- Job: hold three thermocouple panel sockets side by side on the outside of a round furnace shell, Ø1450.
- Datum: furnace axis and floor. The middle socket sits at azimuth 78°, 920 high.
- Each socket has an M22 thread, a Ø28 flange in front, a Ø29 x 8 ring nut behind, and a body with screw terminals that reaches 22 behind the flange.
- Cables of Ø5.5 come up from below to the terminals.
- Free room on the shell: azimuth 65° to 94°, 820 to 1170 high.
- The only load is plugs pushed in and pulled out by hand.
- It stands indoors, on a warm casing.
- Quantity: 60 a year.

Sockets need a flat face with room behind it, and the shell is round. A channel folded from 3 mm S235 gives both. Its face is 160 wide and stands 45 mm off the shell. Its two legs, 49 mm deep, end in straight edges that lie along the shell's height, so they need no curved cut before they are welded on.

Behind the sheet there is 42 mm. A socket's body takes 19 of it, which leaves 23 for the cable to bend.

The three Ø22.5 holes are 45 apart, so 16 mm remains between the ring nuts, and 17.5 between the outer nuts and the legs. They sit only 40 mm above the lower edge. The channel is open at both ends, so cables enter straight from below. The panel is 260 high.

Laser cutting and two bends need no tooling of their own, which suits 60 a year. Paint protects the steel.

CAD program (OpenSCAD, mm):

```openscad
// Probe panel. The origin lies on its outer face, in the middle of the lower edge:
// 770 from the furnace's axis and 880 above the floor. x points outward, z up.

$fn = 96;

SHELL_R = 725;
PROBE_PANEL_W = 160;
PROBE_PANEL_H = 260;
PROBE_PANEL_OUT = 770;
PROBE_SOCKET_Z = 40;
PROBE_PITCH = 45;
PANEL_HOLE = 22.5;
PANEL_T = 3;
eps = 0.01;

function stand_off_depth(width, face) =
    face - sqrt(pow(SHELL_R, 2) - pow(width / 2 - PANEL_T, 2));

// A rectangle from x = -depth to x = 0, its two corners on x = 0 rounded.
module rounded_front(width, depth, radius) {
    hull() {
        translate([-depth, -width / 2])
            square([depth - radius, width]);
        for (side = [-1, 1])
            translate([-radius, side * (width / 2 - radius)])
                circle(r = radius);
    }
}

// The section of a bent sheet; the inside radius is one thickness and a half.
module folded(width, depth, thickness) {
    difference() {
        rounded_front(width, depth, 2.5 * thickness);
        translate([-thickness, 0])
            rounded_front(width - 2 * thickness, depth, 1.5 * thickness);
    }
}

// Its face lies on x = 0, its legs point toward -x.
module folded_channel(width, height, depth) {
    linear_extrude(height = height)
        folded(width, depth, PANEL_T);
}

// A folded channel whose toes stand on the shell.
module stand_off(width, height, face) {
    folded_channel(width, height, stand_off_depth(width, face));
}

difference() {
    stand_off(PROBE_PANEL_W, PROBE_PANEL_H, PROBE_PANEL_OUT);
    for (i = [-1, 0, 1])
        translate([-PANEL_T - eps, i * PROBE_PITCH, PROBE_SOCKET_Z])
            rotate([90, 0, 90])
                cylinder(d = PANEL_HOLE, h = PANEL_T + 2 * eps);
}
```
